Between the front and back plates of an android's chest, something must carry the neck's turning gear. From the neck axis, the plates' inner faces lie at y = -48 and y = 32; each takes two M4 screws at x = ±15. The gear stands on top: its output is 22 mm across, with four M3 threads, 5.5 mm deep, on a 15.5 mm circle at 45° to the axes. Neck and head weigh 1.2 kg with their centre about 200 mm up, lean as far as 30° with the chest, and turn with up to 2 N m. A 3 mm dowel under the turning ring circles at 22.5 mm radius, its tip 1.5 mm above the deck, and must be stopped 53° either side of +x. Ten are made a year for indoor use.

The loads are light: 1.2 x 9.81 x 0.2 x sin 30° = 1.2 N m of tilt. Room for the screws decides the thickness.

A milled 6061 block, 40 x 80 x 8 mm, spans the gap and doubles as a spacer between the plates. Eight millimetres leave enough metal round an M4 thread in the edge. They also take a 1 mm recess on top, which centres the gear's output, and 3.5 mm counterbores below for its M3 heads. Between the two, 3.5 mm of floor remains, and an M3 x 8 gets 4.5 mm of thread in the gear.

Two 3 mm dowels pressed into the top form the stops. A dowel meets another when their centres are 7.65° apart at this radius, so the fixed ones stand at 53 + 7.65 = 60.65° each side. At 2 N m they take 2 / 0.0225 = 89 N. Their holes go right through, so a dowel can be driven out.

The part in build123d (millimetres):

```python
"""Neck deck."""

import math
from types import SimpleNamespace as Sizes
from build123d import *

NEMA8 = dict(frame=20, bolts=16, m=2, pilot=15, shaft=4)
SMALL_TWIST = Sizes(name="Small twist", **NEMA8, pilot_h=1.5, length=38, tail=6, size=8, output=22, circle=15.5, nose=4, body=30, flange=(4, 7), motor=22, fix=24.7, torque=0.03, amps=0.6, grams=(62, 18, 50, 26))
NECK_YAW_RANGE = 50
OVERRUN = 3
TWIST_STOP = Sizes(d=3, long=12, out=4.5, radius=22.5, lug=(10, 4))  # lug: width and height
DOWEL_PRESS = 0.01
CHEST_Y = (-48, 32)
DECK_X = 20
DECK_T = 8
DECK_BOLT = 15
END_T = 8
X, Y, Z = Vector(1, 0, 0), Vector(0, 1, 0), Vector(0, 0, 1)
BOTH = (1, -1)
PITCH = {2: 0.4, 2.5: 0.45, 3: 0.5, 4: 0.7, 5: 0.8, 6: 1, 8: 1.25}
CLEAR = {2: 2.4, 2.5: 2.9, 3: 3.4, 4: 4.5, 5: 5.5, 6: 6.6, 8: 9}
COUNTERBORE = {2: 4.2, 2.5: 5.2, 3: 6.2, 4: 7.6, 6: 11, 8: 14}
DRILL_POINT = 0.3  # height of a 118 degree point for each millimetre of diameter


def sin(degrees):
    return math.sin(math.radians(degrees))


def cos(degrees):
    return math.cos(math.radians(degrees))


def polar(radius, degrees):
    return radius * cos(degrees), radius * sin(degrees)


def square(pitch, other=None):
    """The four corners of a bolt pattern."""
    return [(i * pitch / 2, j * (other or pitch) / 2) for i in BOTH for j in BOTH]


def facing(at, z, x=None):
    """The place at a point whose z looks that way."""
    return Location(Plane(Vector(at), x_dir=x, z_dir=Vector(z)))


def turned(profile, at=(0, 0, 0), along=Z, mode=Mode.ADD):
    """Revolves a closed profile of (radius, height) about an axis."""
    place = facing(at, along)
    half = Face(Wire.make_polygon([(r, 0, h) for r, h in profile]))
    add(Solid.revolve(half, 360, Axis.Z).moved(place), mode=mode)


def bore(at, into, d, depth, lead=0, point=False):
    """A plain hole, with a lead-in chamfer or a drill's point if asked for."""
    mouth = [(d / 2 + lead, 0), (d / 2, lead)] if lead else [(d / 2, 0)]
    turned([(0, 0), *mouth, (d / 2, depth), (0, depth + point * DRILL_POINT * d)], at, into, Mode.SUBTRACT)


def tap(at, into, m, depth):
    """A blind tapped hole: the thread, two pitches of tap drill, and the drill's point."""
    core, bottom = m - PITCH[m], depth + 2 * PITCH[m]
    turned([(0, 0), (m / 2, 0), (m / 2, depth), (core / 2, depth), (core / 2, bottom), (0, bottom + DRILL_POINT * core)], at, into, Mode.SUBTRACT)


def sunk(at, into, m, head, depth):
    """A clearance hole with a counterbore for a cap screw."""
    bore(at, into, COUNTERBORE[m], head)
    bore(at, into, CLEAR[m], depth)


def outline(corners):
    """A face from corners (x, y) or (x, y, radius of the fillet there)."""
    face = Face(Wire.make_polygon([(*c[:2], 0) for c in corners]))
    for x, y, radius in (c for c in corners if len(c) > 2 and c[2]):
        face = face.fillet_2d(radius, [min(face.vertices(), key=lambda v: math.hypot(v.X - x, v.Y - y))])
    return face


def rectangle(width, height, radius=0):
    return outline([(i * width / 2, j * height / 2, radius) for i, j in ((-1, -1), (1, -1), (1, 1), (-1, 1))])


def slab(face, plane, start, end, mode=Mode.ADD):
    """Extrudes a flat face between two heights. On "xz" the heights are y, on "yz" they are x."""
    base, way = {"xy": (Plane.XY, Z), "xz": (Plane.XZ, Y), "yz": (Plane.YZ, X)}[plane]
    extrude(Pos(way * start) * (base * face), amount=end - start, dir=way, mode=mode)


def output_square(g):
    return square(g.circle * math.sqrt(0.5))


NECK_STOPS = [polar(TWIST_STOP.radius, s * (NECK_YAW_RANGE + OVERRUN + 2 * math.degrees(math.asin(TWIST_STOP.d / 2 / TWIST_STOP.radius)))) for s in BOTH]  # the ring's dowel meets these two


def output_seat(g, z, way):
    """A recess 1 deep for a twist gear's output, and its four screws from the other side of the block."""
    bore((0, 0, z), Z * way, g.output, 1)
    for x, y in output_square(g):
        sunk((x, y, z + way * END_T), Z * -way, 3, 3.5, END_T)


with BuildPart() as deck:
    slab(Pos(0, sum(CHEST_Y) / 2) * rectangle(2 * DECK_X, CHEST_Y[1] - CHEST_Y[0], 2), "xy", 0, DECK_T)
    output_seat(SMALL_TWIST, DECK_T, -1)
    for x, y in NECK_STOPS:
        bore((x, y, 0), Z, TWIST_STOP.d - DOWEL_PRESS, DECK_T)
    for s in BOTH:
        tap((s * DECK_BOLT, CHEST_Y[0], DECK_T / 2), Y, 4, 8.5)
        tap((s * DECK_BOLT, CHEST_Y[1], DECK_T / 2), -Y, 4, 8.5)

result = deck.part
```
